This is the wall-side enclosure of an outdoor 22 kW car charger (IP54, −25 to 40 °C, 20,000 a year), on three 6 mm wall screws, with coiled cable plus 100 N on top, and 100 N of cable pull. From the outline's centre on the wall (x right, z out) it carries a power board at z 10, screwed at (−72, 28), (80, 28), (−15, 48), (−26, −39), (91, −18.5); a 64×40 card reader rising from (99, −10, 30); a 17 mm cable clamped at (42, −49, 26), screws 31 apart; and M25 entries below at x −42, 0, 42, z 26, and behind at (−47, −45). A 221×150 cover with bowed edges (radii 560/320, corners 18) snaps on beyond z 95, its skirt 2.6 inside the outline, pockets at x ±44, y ±22, z 99, gasket pressed at z 105.5, 3 mm screw from below, z 100. Inside the cover two stays at x ±32 reach back to z 98.5, upper faces at y 67.75; the housing's top wall must bear on them under load, 0.15 mm away, so that its hooks stay in their pockets.

The shell must insulate, stay tough in frost and let a card be read through it, so it is flame-retardant polycarbonate, injection moulded with 3 mm walls that lean 2.5°.

Behind z 34 the top is an arched saddle about 12 mm lower than the front, which stops the coil sliding forward. A tongue 1.6 mm thick at its root rises to z 105.5 and presses the gasket. Eight barbs reach 0.6 mm into the cover's skirt. The upper two are square hooks; the other six have 45° backs, so the cover pulls off from below. Slides free the barbs, and the lower one also forms the 25.3 mm entries in a flat recess.

The rear entry is sunk 2.5 mm to keep its grommet off the wall. Board bosses are 6.6 mm across and cored 2.4. A hollowed rib between two bosses bears the clamped cable, its root rounded against the pull. Wall screws sit in 13 mm wells that can be capped.

The model, in build123d:

```python
"""Housing."""

from functools import cache
from math import cos, pi, radians, sqrt, tan
from build123d import *

WIDTH, HEIGHT, DEPTH = 221, 150, 115
TOP_R, SIDE_R, CORNER_R = 560, 320, 18
ARCH_TOP, ARCH_R, ARCH_CORNER_R = 64, 170, 45  # the rear is an arched saddle for the coiled cable
ARCH_Z, SHOULDER_Z, SEAM_Z = 34, 58, 95
WALL, TAPER, BACK_R = 3, tan(radians(2.5)), 5
SKIRT_OUT = 0.25
TONGUE_OUT = 2.8
TONGUE_IN = 4.4
TONGUE_Z = 105.5
RIB_Z = 104
CLIP_X, CLIP_Y, CLIP_W, CLIP_Z, CLIP_L, CLIP_TIP = 44, 22, 16, 99, 3.5, 2
STAY_X = 32
STAY_Y = 67.9
LOCK_Z = 100
LOCK_Y = -74.2
CARD_SPOT_D, CARD_SPOT_Z = 10, 48
CARD_SPOT = Pos(WIDTH / 2 - SKIRT_OUT - (SEAM_Z - CARD_SPOT_Z) * TAPER, -3, CARD_SPOT_Z) * Rot(0, 92.5, 0)
BOARD_T = 1.6
BOSS_D = 6.6
PILOT_D = 2.4
POWER_Z = 10
POWER_SCREWS = [(-72, 28), (80, 28), (-15, 48), (-26, -39), (91, -18.5)]
POWER_POSTS = [(-44, -18.5), (-44, 7.5), (-83, -12), (20, -38), (20, -5.5), (65, -40), (75, -18.5), (75, 7.5)]
WALL_SCREWS, WELL_D, WELL_Z = [(0, 45), (-87, -49), (87, -49)], 13, 13
BAY_Y, BAY_W, BAY_Z, ENTRY_Z, ENTRY_PITCH, ENTRY_D = -65, 126, 50, 26, 42, 25.3  # M25 gland holes in the underside
BAY = Pos(0, BAY_Y, ENTRY_Z) * Rot(91, 0, 0)  # outer face of the entry wall, with its draft
SUPPLY, DATA, OUTLET = (BAY * Pos(k * ENTRY_PITCH, 0) for k in (-1, 0, 1))
RECESS_R, RECESS_Z = 16.5, 2.5  # keeps the rear grommet clear of the wall
REAR_ENTRY = Pos(-47, -45, RECESS_Z) * Rot(180, 0, 0)  # closed by its grommet's skin in place of a knock-out
CABLE_D = 17
CLAMP = Pos(ENTRY_PITCH, -49.2, ENTRY_Z)
CLAMP_SPAN = 31
CLAMP_W = 8
READER, READER_AT, GUIDE_Z = (BOARD_T, 40, 64), (99, -10, 30), 50
UP = (Align.CENTER, Align.CENTER, Align.MIN)
DOWN = (Align.CENTER, Align.CENTER, Align.MAX)


def corner(inset, top, top_r, r):
    """Ends of the corner arc that is tangent to the bowed side and to a bowed top."""
    side, crown = Vector(WIDTH / 2 - SIDE_R, 0), Vector(0, top - top_r)
    a, b, span = SIDE_R - r, top_r - r, (crown - side).length
    along, way = (a * a - b * b + span * span) / (2 * span), (crown - side) / span
    centre = side + way * along + Vector(-way.Y, way.X) * sqrt(a * a - along * along)
    return [centre + (centre - hub).normalized() * (r - inset) for hub in (side, crown)]


def outline(inset, z=0, arch=0):
    """The bowed outline, drawn in by inset; arch runs from 0 at the front to 1 at the saddle."""
    top, top_r, r = HEIGHT / 2 + (ARCH_TOP - HEIGHT / 2) * arch, 1 / ((1 - arch) / TOP_R + arch / ARCH_R), CORNER_R + (ARCH_CORNER_R - CORNER_R) * arch
    right = [(p.X, -p.Y) for p in corner(inset, HEIGHT / 2, TOP_R, CORNER_R)[::-1]] + [(p.X, p.Y) for p in corner(inset, top, top_r, r)]
    points = right + [(-x, y) for x, y in right[::-1]] + right[:1]
    with BuildSketch(Plane.XY.offset(z)) as sketch:
        with BuildLine():
            for start, end, radius in zip(points, points[1:], (CORNER_R, SIDE_R, r, top_r, r, SIDE_R, CORNER_R, TOP_R)):
                RadiusArc(start, end, inset - radius)
        make_face()
    return sketch.sketch.face()


def slab(*rows, ruled=True):
    """A solid through outlines, each given as (inset, z, arch)."""
    return Solid.make_loft([outline(*row).outer_wire() for row in rows], ruled)


@cache
def shell_body(wall=0):
    """The housing's form up to the seam, or what lies a wall's thickness inside it."""
    def row(z, arch):
        return SKIRT_OUT + wall + (SEAM_Z - z) * TAPER, z, arch

    blend = [row(ARCH_Z + 0.6 * wall + (SHOULDER_Z - ARCH_Z) * k / 12, (1 + cos(pi * k / 12)) / 2) for k in range(13)]
    with BuildPart() as body:
        add(slab(row(wall, 1), blend[0]))
        fillet(body.faces().sort_by(Axis.Z)[0].edges(), BACK_R - wall)
        add(slab(*blend, ruled=False))
        add(slab(blend[-1], (SKIRT_OUT + (TONGUE_IN - SKIRT_OUT) * wall / WALL, SEAM_Z)))
    return body.part


def bosses(places, root, tip, d=BOSS_D, pilot=PILOT_D):
    """Drafted bosses from the face at root to tip, cored down to that face."""
    with BuildPart() as made:
        with BuildSketch(Plane.XY.offset(tip)):
            with Locations(*places):
                Circle(d / 2)
        extrude(amount=abs(root - tip), dir=(0, 0, root - tip), taper=-0.7)
        if pilot:
            with BuildSketch(Plane.XY.offset(tip)):
                with Locations(*places):
                    Circle(pilot / 2)
            extrude(amount=abs(root - tip), dir=(0, 0, root - tip), taper=0.5, mode=Mode.SUBTRACT)
    return made.part


def rib(x, y, length, width, root, tip, draft=0.7):
    """A drafted block, length by width at its tip."""
    grow = 2 * abs(tip - root) * tan(radians(draft))
    return Solid.make_loft([Wire.make_rect(length + g, width + g, Plane((x, y, z))) for g, z in ((grow, root), (0, tip))], True)


def at_clips(outer, inner, width, draft=0):
    """What lies at the eight clips of the band between two slabs."""
    with BuildPart() as band:
        add(outer)
        add(inner, mode=Mode.SUBTRACT)
        with BuildSketch(Plane.XY.offset(SEAM_Z)):
            with GridLocations(2 * CLIP_X, 0, 2, 1):
                Rectangle(width, HEIGHT)
            with GridLocations(0, 2 * CLIP_Y, 1, 2):
                Rectangle(WIDTH, width)
        extrude(amount=DEPTH - SEAM_Z, taper=-draft, mode=Mode.INTERSECT)
    return band.part


def barbs():
    """Two square hooks at the top; the other six have 45 degree backs and let go when the cover's lower edge is pulled."""
    lead_in, tongue = [(CLIP_TIP, CLIP_Z + 1), (TONGUE_OUT + 0.3, CLIP_Z + CLIP_L)], slab((TONGUE_OUT + 0.6, SEAM_Z), (TONGUE_OUT + 0.6, TONGUE_Z))
    hooks = at_clips(slab((CLIP_TIP, CLIP_Z), *lead_in), tongue, CLIP_W)
    clips = at_clips(slab((CLIP_TIP + 1.1, CLIP_Z - 0.5), (CLIP_TIP, CLIP_Z + 0.6), *lead_in), tongue, CLIP_W)
    return [*hooks.solids().sort_by(Axis.Y)[-2:], *clips.solids().sort_by(Axis.Y)[:-2]]


LOCK = Pos(0, LOCK_Y, LOCK_Z) * Rot(90, 0, 0)
CLAMP_SCREWS = [(CLAMP.position.X + s * CLAMP_SPAN / 2, CLAMP.position.Y) for s in (-1, 1)]


def entry_bay(wall=0):
    """The flat recess for the cable entries, grown by a wall's thickness."""
    with BuildPart() as bay:
        with BuildSketch(Plane(BAY).offset(-wall)):
            with Locations((0, BAY_Z - ENTRY_Z + wall)):
                Trapezoid(BAY_W + 2 * wall + 4, BAY_Z + 10, 88, align=(Align.CENTER, Align.MAX))
            fillet(vertices().group_by(Axis.Y)[-1], 6 + wall)
        extrude(amount=20, taper=-3)
    return bay.part


def turned(*profile, arc=360):
    """A solid of revolution about Z from (radius, z) corners; half a turn lies toward +X."""
    with BuildPart() as solid:
        with BuildSketch(Plane.YZ):
            Polygon(*profile, align=None)
        revolve(axis=Axis((0, 0, 0), (0, 0, -1)), revolution_arc=arc)
    return solid.part


x, y, z = READER_AT
with BuildPart() as room:
    add(shell_body(WALL))
    add(slab((TONGUE_IN, SEAM_Z), (TONGUE_IN - 0.12, TONGUE_Z + 1)))
    add(entry_bay(WALL), mode=Mode.SUBTRACT)
    fillet(room.edges().sort_by_distance((0, BAY_Y + WALL, WALL))[0], WALL / 2)  # foot of the entry wall
    add(rib(0, LOCK_Y + 3, 8.5, 14.6, BAY_Z, LOCK_Z + 3.5), mode=Mode.SUBTRACT)  # carries the cover screw
    for s in (-1, 1):  # ribs that bear on the cover's stays
        add(rib(s * STAY_X, STAY_Y + WALL, 1.5, 2 * WALL, ARCH_Z, RIB_Z - 0.5, 0.55), mode=Mode.SUBTRACT)
    for s in (-1, 1):  # card reader's guides
        add(rib(x, y + s * READER[1] / 2, 4.4, 3.2, 0, GUIDE_Z), mode=Mode.SUBTRACT)
        add(rib(x + 4, y + s * READER[1] / 2, 8, 1.2, 0, GUIDE_Z), mode=Mode.SUBTRACT)
    add(rib(x, y, BOARD_T + 0.3, READER[1] + 0.5, GUIDE_Z + 1, z))
with BuildPart() as housing:
    add(shell_body())
    add(slab((TONGUE_OUT, SEAM_Z), (TONGUE_OUT + 0.12, TONGUE_Z)))
    add(barbs())
    add(entry_bay(), mode=Mode.SUBTRACT)
    add(room, mode=Mode.SUBTRACT)
    with BuildSketch(Plane(LOCK).offset(-7.5)):  # groove for the opening tool
        with Locations((0, SEAM_Z + 1 - LOCK_Z)):
            Rectangle(3.5, SEAM_Z - BAY_Z + 4, align=(Align.CENTER, Align.MAX))
    extrude(amount=10, taper=-1.5, mode=Mode.SUBTRACT)
    with Locations(LOCK):
        Cylinder(PILOT_D / 2, 8.8, align=DOWN, mode=Mode.SUBTRACT)
    with Locations(CARD_SPOT):  # shallow dish over the card reader
        Cone(CARD_SPOT_D / 2 - 1.5, CARD_SPOT_D / 2 + 1.5, 1, mode=Mode.SUBTRACT)
    with Locations(REAR_ENTRY):
        add(turned((0, -WALL), (RECESS_R + 1.5, -WALL), (RECESS_R + 2.5, 0), (0, 0)))
        Cone(RECESS_R, RECESS_R + 0.2, RECESS_Z, align=UP, mode=Mode.SUBTRACT)
    with Locations(SUPPLY, DATA, OUTLET, REAR_ENTRY):
        Cylinder(ENTRY_D / 2, 3 * WALL, mode=Mode.SUBTRACT)
    add(bosses(POWER_SCREWS, WALL, POWER_Z))
    add(bosses(POWER_POSTS, WALL, POWER_Z, 2.5, 0))
    add(bosses(WALL_SCREWS, WALL, WELL_Z, WELL_D + 3.6, WELL_D))
    add(rib(CLAMP.position.X, CLAMP.position.Y, CLAMP_SPAN - 5, 2, WALL, ENTRY_Z))  # cable saddle
    add(bosses(CLAMP_SCREWS, WALL, ENTRY_Z, 7.4, 2.8))
    floor = housing.faces().sort_by_distance((0, 0, WALL))[0]
    fillet(floor.inner_wires().sort_by_distance(CLAMP.position)[0].edges(), WALL / 2)  # root of the saddle and its bosses
    with Locations(CLAMP):
        Cylinder(CABLE_D / 2, CLAMP_W, rotation=(90, 0, 0), mode=Mode.SUBTRACT)
    with Locations(*WALL_SCREWS):
        Cylinder(3.3, WALL, align=UP, mode=Mode.SUBTRACT)

result = housing.part
```
